- Front half of a weatherproof housing for an obstacle radar on a cargo drone. The radar looks forward through it.
- Datum: the axis of a horizontal 22.2 mm tube that carries the housing. The halves part in the upright plane through this axis.
- The tube has 5.5 mm holes, fore and aft, 50 mm to each side of the middle. The housing must not turn or slide on it.
- The back half holds the radar: 100 wide, 52 high, its centre 48 mm above the axis and its face 16.5 mm ahead. It is 154 mm wide and has 4.5 mm holes 68 mm to each side, 17 mm below and 72 mm above the axis.
- A sloping cover passes overhead, 87 mm up at 12 mm ahead and 127 mm up at 72 mm ahead.
- No metal in front of the radar. Rain and stones.
- 100 a year.

Only 100 are needed a year, and the half combines a shell, tube seats, pegs and bosses. Printing it in PA12 avoids a mould, and the nylon is tough and lets the radar see through. The paint must be free of metal; its effect on range is to be tested.

The walls are 2.5 mm at the sides and the bottom. The slanted ones vary from 2.1 to 3.2 mm; the front wall is 2.6 mm at its foot and 2.1 mm at its top. The front wall stands well ahead of the radar's face, without ribs in the view. The top follows the cover's slope about 1 mm below it.

Half-round seats of 22.5 mm bore take the tube and run out into collars 22 mm long on each side. Two tapered pegs enter the tube's holes and keep the housing from turning or sliding; the screws only press them in. Plain 5.3 mm pegs would leave 0.1 mm on each side and let the housing turn by 0.5 degrees, which would bring its top edge 1.2 mm nearer the cover, enough to touch it. So the pegs are 5 mm thick at the tip and 5.8 mm at the mouth of the 5.5 mm holes, where they wedge tight even if they are printed 0.2 mm thin. A peg that keeps the halves apart is pared until they close.

The joint between the halves is flat, with no lip against rain. So the joint and the 0.15 mm gap round the tube are filled with neutral silicone sealant as the halves are screwed together; the drain stays open. The sealant is cut and renewed whenever the housing is opened.

Four bosses hold M4 heat-set inserts, 68 mm to each side of the middle. The brass lies outside the radar's 50 mm half width. A 4 mm hole drains the lowest point.

The part in CadQuery (millimetres):

```python
"""Radar shell."""

import cadquery as cq

INCH = 25.4
CLEAR = {3: 3.4, 4: 4.5, 5: 5.5, 6: 6.6, 8: 9.0}
SKIN, INSERT_D = 2.5, 5.6  # nominal wall, and the holes for the M4 inserts
SKID_D = 0.875 * INCH
RADAR_Y, RADAR_BACK = 77, 28
RADAR_PEGS = (-50, 50)
RADAR_SCREWS = [(y, z) for y in (-68, 68) for z in (-17, 72)]
SIDES = (-1, 1)


def rod(d, length):
    """A cylinder along Y, centred on the tube's axis."""
    return cq.Workplane("XZ", origin=(0, length / 2, 0)).circle(d / 2).extrude(length)


def radar_form(t):
    """Both halves of the housing as one solid body, about t inside its outer faces: x (aft) and z (up) from the tube's axis."""
    return (
        cq.Workplane("XZ", origin=(0, RADAR_Y - t, 0))
        .polyline([(t - 72, 126 - 2 * t), (t - 64, 28 + t / 2), (t / 2 - 24, 4 + t), (t - 15, t - 23), (16 - t, t - 23),
                   (RADAR_BACK - t, 14), (RADAR_BACK - t, 85 - t), (-10, 85 - t)])
        .close()
        .extrude(2 * (RADAR_Y - t))
        .edges(cq.selectors.NearestToPointSelector((t - 64, 0, 28 + t / 2)))
        .fillet(6 - t)
    )


def radar_half(side):
    half = rod(36, 2 * 99).union(radar_form(0)).cut(radar_form(SKIN))
    for way in SIDES:  # screw bosses
        for z0, z1 in ((-22.5, 16), (66.5, 77.5)):
            half = half.union(
                cq.Workplane("XY")
                .box(24, RADAR_Y - 1 - 62, z1 - z0)
                .translate((0, way * (RADAR_Y - 1 + 62) / 2, (z0 + z1) / 2))
            )
    half = half.union(rod(SKID_D + 2 * SKIN, 2 * RADAR_Y)).cut(rod(SKID_D + 0.3, 220))
    for y in RADAR_PEGS:  # pegs that wedge in the tube's holes
        peg = cq.Solid.makeCone((CLEAR[5] + 0.5) / 2, (CLEAR[5] - 0.5) / 2, 6,
                                cq.Vector(side * (SKID_D / 2 + 1), y, 0), cq.Vector(-side, 0, 0))
        half = half.union(cq.Workplane(obj=peg))
    # ends at the flat joint, which is sealed with silicone
    return half.intersect(cq.Workplane("XY").box(100, 220, 180).translate((side * 50, 0, 50)))


result = (
    radar_half(-1)
    .cut(cq.Workplane("YZ").pushPoints(RADAR_SCREWS).circle(INSERT_D / 2).extrude(-10))
    .cut(cq.Workplane("XY", origin=(-6, 0, -24)).circle(4 / 2).extrude(4))  # drain
)
```
